Top plate of a mobile robot that lifts racks of 600 kg. It is raised with the load, so its weight counts.

Datum: the plate's centre; x across, y along, front at -y.
- Bearing surface at least 1,200 x 550 mm; the racks' legs leave 900 mm.
- Below: two tubes 40 mm wide at x ±168, with M8 threads at y ±305 and ±590. Their screws may not stand above the surface.
- Side aprons are screwed on from below with M8 at x ±250, y ±200 and ±550.
- Fixtures use M8 threads at x 0 and ±200 on y ±200 and ±600, and at x 0 on y ±550; also 8 mm dowels at (-195, -628) and (195, 628).
- Fixtures reach into an opening of 250 x 120 mm centred at y -485.
- Cross tubes 40 mm wide at y ±582 and a sheet that closes the opening also touch the plate from below, so fixture screws may not stand out underneath.
- A rack may rest on the long edges alone.
- 100 a year.

A rack standing on the long edges is the hard case: 2.9 kN a side, 127 mm outside the tubes. On 10 mm plate 1,320 mm long that is 17 MPa, and the overhang itself bends by about 0.3 mm. Aluminium 6061-T6 does it at 21 kg; steel of the same thickness would weigh 62 kg, lifted every time.

The 10 mm also give the M8 threads 1.25 diameters and take the countersinks of the eight tube screws. The plate is 1,320 x 630 mm with 100 mm corner radii, routed from flat tooling plate. All 22 threads and both dowel holes go right through, so one jig serves them. The plate is turned over only for its lower chamfers, 0.3 mm, where hands grip it. Powder coat covers it, but for the threads and dowel holes, which are plugged meanwhile.

One need is missed: the thread at (0, -550) has only 1 mm of metal to the opening and shouldn't be loaded. No cure lies within the brief, which fixes both the thread's place and the opening's edge at y -545. The lead engineer is asked to choose before the plate is made. Either this thread and its hole in the fixtures move to y -557, or the opening's front edge moves back to y -538, which cuts the opening from 120 to 113 mm. Each leaves 8 mm of metal. I advise the first if the fixtures can still be changed, as it keeps the whole opening and the thread still clears the cross tube, which begins at y -562. Until then the program keeps both where the brief has them.

CAD program (build123d, mm):

```python
"""Deck. The origin is the centre of its underside; the bearing surface is at z = 10."""

from functools import cache
from build123d import *

DECK_W = 630
DECK_L = 1320
DECK_T = 10
DECK_R = 100
DECK_WINDOW, DECK_WINDOW_Y, DECK_WINDOW_R = (250, 120), -485, 7
BEAM_X, DECK_SCREW_YS = 168, (-590, -305, 305, 590)
APRON_SCREW_X, APRON_SCREW_YS = 250, (-550, -200, 200, 550)
DECK_TAPS = [(s * APRON_SCREW_X, y) for s in (-1, 1) for y in APRON_SCREW_YS] + [(x, s * y) for s in (-1, 1) for xs, y in (((-200, 0, 200), 200), ((0,), 550), ((-200, 0, 200), 600)) for x in xs]  # M8
DECK_DOWELS, DECK_DOWEL_D, DECK_SINK = [(-195, -628), (195, 628)], 8, 17.9  # countersink to ISO 10642 M8
EDGE_BREAK = 0.3  # chamfer on the plate's cut edges
CLEAR = {3: 3.4, 4: 4.5, 5: 5.5, 6: 6.6, 8: 9, 10: 11, 12: 13.5}  # clearance holes, ISO 273
SIDES = (1, -1)
CUT = Mode.SUBTRACT


def holes(d, places):
    with Locations(*places):
        Circle(d / 2, mode=CUT)


def break_edges(t, *mates):
    """Chamfers the cut edges of a sheet t thick on both faces; where it is welded to a mate they stay square."""
    across = lambda edge: edge.geom_type == GeomType.LINE and abs(edge.length - t) < 0.001
    welded = lambda edge: any(mate.distance_to(edge @ 0.5) < 0.01 for mate in mates)
    sides = faces().filter_by(lambda face: any(map(across, face.edges())))
    chamfer([edge for edge in sides.edges() if not across(edge) and not welded(edge)], EDGE_BREAK)


@cache
def make_deck(broken=True):
    with BuildPart() as deck:
        with BuildSketch():
            RectangleRounded(DECK_W, DECK_L, DECK_R)
            with Locations((0, DECK_WINDOW_Y)):
                RectangleRounded(*DECK_WINDOW, DECK_WINDOW_R, mode=CUT)
            holes(8, DECK_TAPS)
            holes(DECK_DOWEL_D, DECK_DOWELS)
        extrude(amount=DECK_T)
        if broken:
            break_edges(DECK_T)
        with Locations(*[(s * BEAM_X, y, DECK_T) for s in SIDES for y in DECK_SCREW_YS]):
            CounterSinkHole(CLEAR[8] / 2, DECK_SINK / 2, counter_sink_angle=90)
    return deck.part


result = make_deck()
```
